- Job: carry a mower's engine and generator on top, and enclose its 550 mm cutter below. 500 a year.
- Datum: the crankshaft axis and the engine's mounting face.
- Engine, 16 kg: 76 mm pilot, three M10 bolts on a 203 mm circle, one of them straight ahead.
- Generator, 4.4 kg: axis 235 mm behind, sliding 20 mm forward and 25 rearward. It has a 40 mm boss underneath and M10 bolts 82 mm to each side.
- The knives' lowest point is 108 mm below the face. Side and rear must be closed to below that; the front gets a rubber flap on five M6 bolts, 120 mm apart.
- Four hanger lugs, 6 mm thick with 24 mm tabs: 244.5 mm to each side and 135 ahead, 267.5 mm to each side and 190 behind.
- Six M6 self-clinching nuts: four for the belt guard underneath, 71 mm to each side, 140 and 285 behind; two for cable clips on top, 205 mm to each side and 200 behind.
- Three ribs, 4 × 50 mm, are welded underneath to stiffen the sheet: one across below the front lugs, and two from there to the rear wall, 112 mm to each side.
- Frame plates stand 614 mm apart, and a cross tube comes to 328 mm behind.
- Stones, wet cuttings, 2,800 rpm.

One 4 mm S235 sheet, laser cut and folded down on four sides, makes both the engine's base and the cutter's walls. It measures 578 × 702 mm.

The inside is 570 mm wide, so the knives clear the side walls by 10 mm. Outside, 18 mm remains to each frame plate. The rear edge is 322 mm behind the crankshaft, 6 mm short of the cross tube.

The side and rear walls are 112 mm deep and end 4 mm below the knives. Their rear corners meet edge to edge and are welded shut. The walls meet only from 10 mm below the top, and the bend relief above would leave a hole of about 6 × 6 mm in each rear corner, through which small stones could fly. The weld therefore fills these two holes as well, against a copper backing and before coating. The model shows each filling as an 8 mm block, about 4 g of weld. The front has only a 32 mm lip, drilled for the flap, so that grass can enter.

The pilot hole of 76.4 mm centres the engine. The generator gets three parallel slots with 45 mm of travel, a 44 mm one for its boss and two for its bolts. Narrow slots take the hanger tabs and locate them for welding. Powder coat follows.

The model, in CadQuery:

```python
"""Deck. One sheet with four folded edges, its rear corners welded shut; the origin is on its top, on the crankshaft."""

import math
import cadquery as cq

SIDES = (-1, 1)  # left, right
CLEAR = {3: 3.4, 4: 4.5, 5: 5.5, 6: 6.6, 8: 9, 10: 11, 12: 13}  # clearance holes
CLINCH = {4: (5.4, 7.9, 2), 6: (8.7, 11, 4)}  # self-clinching nuts: hole, body, height
CLINCH_HOLE = CLINCH[6][0]
SLIP = 0.2  # of a piece in the cut hole or slot that locates it for welding
STRIP_H = 20
STRIP_SCREWS = [120 * k for k in range(-2, 3)]
FLAP_SCREW_DOWN = 6 + STRIP_H / 2  # from the fold
PIVOT_Y = 322
TIE_L = 325
ARM = 202
ARM_DROP = 22
CRANK_T = 6
FRONT_CRANK_X = 249
REAR_CRANK_X = 272
HANGER_PLAY = 1.5


def polar(r, degrees):
    return (r * math.cos(math.radians(degrees)), r * math.sin(math.radians(degrees)))


ARM_POINT = polar(ARM, 180 + ARM_DROP)
PIVOTS = (PIVOT_Y, PIVOT_Y - TIE_L)
DECK_W = 578
DECK_FRONT = 380
DECK_REAR = -322
DECK_T = 4
DECK_SKIRT, DECK_LIP, DECK_SEAM = 112, 32, 0.3  # the side and rear walls reach 4 below the knives (ISO 5395)
HANGER_TAB = 24
ENGINE_BOLTS, ENGINE_HOLE = [polar(203 / 2, a) for a in (90, 210, 330)], 76.4  # 203 mm engine flange with a pilot of 76
GENERATOR_Y = -235
GENERATOR_EARS = 82
BELT_FITTING, BELT_TAKE_UP = 20, 25  # the generator slides so far forward and rearward
SHIELD_X = 71
SHIELD_Y = (-285, -140)
CLIP_AT = (190, -200)
CLIP_TAB = 15


def folded(low, high, low_drop, high_drop, thick):
    """The section of a sheet folded down at both ends, its corners still sharp."""
    return [
        (low, -low_drop),
        (low, 0),
        (high, 0),
        (high, -high_drop),
        (high - thick, -high_drop),
        (high - thick, -thick),
        (low + thick, -thick),
        (low + thick, -low_drop),
    ]


SHIELD_SCREWS = [(s * SHIELD_X, y) for s in SIDES for y in SHIELD_Y]
CLIP_SCREWS = [(s * (CLIP_AT[0] + CLIP_TAB), CLIP_AT[1]) for s in SIDES]
HANGERS = [(s, x, y + ARM_POINT[0]) for s in SIDES for x, y in ((REAR_CRANK_X, PIVOTS[1]), (FRONT_CRANK_X, PIVOTS[0]))]  # x: the arm's inner face

half, t, corner = DECK_W / 2, DECK_T, 2 * DECK_T + 2

# top and side walls
sides = (
    cq.Workplane("XZ", origin=(0, DECK_FRONT - corner, 0))
    .polyline(folded(-half, half, DECK_SKIRT, DECK_SKIRT, t))
    .close()
    .extrude(DECK_FRONT - DECK_REAR - 2 * corner)
)
sides = sides.edges("|Y").edges(">>Z[-2]").fillet(t)
sides = sides.edges("|Y").edges(">Z").fillet(2 * t)

# top, rear wall and front lip
ends = (
    cq.Workplane("YZ")
    .polyline(folded(DECK_REAR, DECK_FRONT, DECK_SKIRT, DECK_LIP, t))
    .close()
    .extrude(half - corner, both=True)
)
ends = ends.edges("|X").edges(">>Z[-2]").fillet(t)
ends = ends.edges("|X").edges(">Z").fillet(2 * t)

# the walls run on to meet edge to edge
walls = (
    cq.Workplane("XY", origin=(0, 0, -DECK_SKIRT))
    .pushPoints([(0, DECK_REAR + t / 2)])
    .rect(DECK_W - 2 * (t + DECK_SEAM), t)
    .pushPoints([(s * (half - t / 2), DECK_REAR + t + DECK_SEAM + corner / 2) for s in SIDES])
    .rect(t, corner)
    .extrude(DECK_SKIRT - corner)
)

# the weld fills the rear corners' bend relief, against stones
welds = (
    cq.Workplane("XY", origin=(0, 0, t - corner))
    .pushPoints([(s * (half - corner + t), DECK_REAR + corner - t) for s in SIDES])
    .box(2 * t, 2 * t, 2 * t)
)

generator_y = GENERATOR_Y + (BELT_FITTING - BELT_TAKE_UP) / 2
travel = BELT_FITTING + BELT_TAKE_UP
holes = (
    cq.Workplane("XY")
    .circle(ENGINE_HOLE / 2)
    .pushPoints(ENGINE_BOLTS)
    .circle(CLEAR[10] / 2)
    .pushPoints([(0, generator_y)])
    .slot2D(travel + 44, 44, 90)
    .pushPoints([(s * GENERATOR_EARS, generator_y) for s in SIDES])
    .slot2D(travel + CLEAR[10], CLEAR[10], 90)
    .pushPoints(SHIELD_SCREWS + CLIP_SCREWS)
    .circle(CLINCH_HOLE / 2)
    .pushPoints([(s * (x - HANGER_PLAY - CRANK_T / 2), y) for s, x, y in HANGERS])
    .rect(CRANK_T + 2 * SLIP, HANGER_TAB + 2 * SLIP)
    .extrude(-t)
)

strip_holes = (
    cq.Workplane("XZ", origin=(0, DECK_FRONT, -FLAP_SCREW_DOWN))
    .pushPoints([(x, 0) for x in STRIP_SCREWS])
    .circle(CLEAR[6] / 2)
    .extrude(t)
)

result = sides.union(ends).union(walls).union(welds).cut(holes).cut(strip_holes)
```
